A resolver's stator sits in a pilot bore at the back of a motor. It is turned by hand to the right angle and must then stay there under vibration. Three clamps hold it; please design the clamp.

Heights are from the flat face around the bore:
- the resolver's rim, 36.8 mm across, stands 1.0 mm proud
- above the rim its body is 33.5 mm across
- M3 threads lie on a 44 mm circle, 120° apart, 8.5 mm deep
- a cover's wall begins 29 mm from the axis

The fitter loosens and tightens the clamps with one hand on the resolver, so nothing should need lining up. 4,500 a year.

If the clamp is round, it can't be fitted at a wrong angle, and the fitter's other hand stays on the resolver. It is a small stepped bush with a 3.4 mm hole for the M3 screw, turned from free-cutting bar in one chucking and zinc-plated.

The 10 mm head reaches in to 17 mm from the axis. It covers the rim by 1.4 mm and still clears the resolver's body by 0.25 mm. Outward it ends at 27 mm, inside the cover. The foot is 6.6 mm across and passes the rim with 0.3 mm to spare.

The foot is 0.8 mm high where the rim stands 1.0 mm. This 0.2 mm matters: the head meets the rim first, and the screw then tips the clamp onto its heel and squeezes the rim. A foot as high as the rim could bottom and leave the resolver loose. The 2 mm head carries the screw.

The model, in CadQuery:

```python
"""Resolver clamp.

z = 0 is the underside of the foot, 0.2 mm above the flat face around the bore until the screw tips the clamp.
Sizes that end in _AT are measured from the motor's mounting face, at its front, toward the rear.
"""

import cadquery as cq

M3 = (3, 0.5, 2.5, 3.4)
HOUSING_AT, HOUSING_L = 59, 114
REAR_AT = HOUSING_AT + HOUSING_L
REAR_L = 13
RESOLVER_AT = 181.5
RESOLVER_RIM = 4
CLAMP_D = 10
CLAMP_FOOT_D = 6.6
CLAMP_LIP_T = 2
CLAMP_TRAVEL = 0.2  # the foot is short: the screw tips the clamp onto its heel, and the lip squeezes the rim
COVER_SEAT_DEPTH = 1.5
COVER_AT = REAR_AT + REAR_L - COVER_SEAT_DEPTH

CLAMP_AT = COVER_AT + CLAMP_TRAVEL
CLAMP_FOOT_H = RESOLVER_AT + RESOLVER_RIM - CLAMP_AT

clamp = (
    cq.Workplane("XY")
    .circle(CLAMP_FOOT_D / 2)
    .extrude(CLAMP_FOOT_H)
    .faces(">Z")
    .workplane()
    .circle(CLAMP_D / 2)
    .extrude(CLAMP_LIP_T)
    .faces(">Z")
    .workplane()
    .hole(M3[3])
)

result = clamp
```
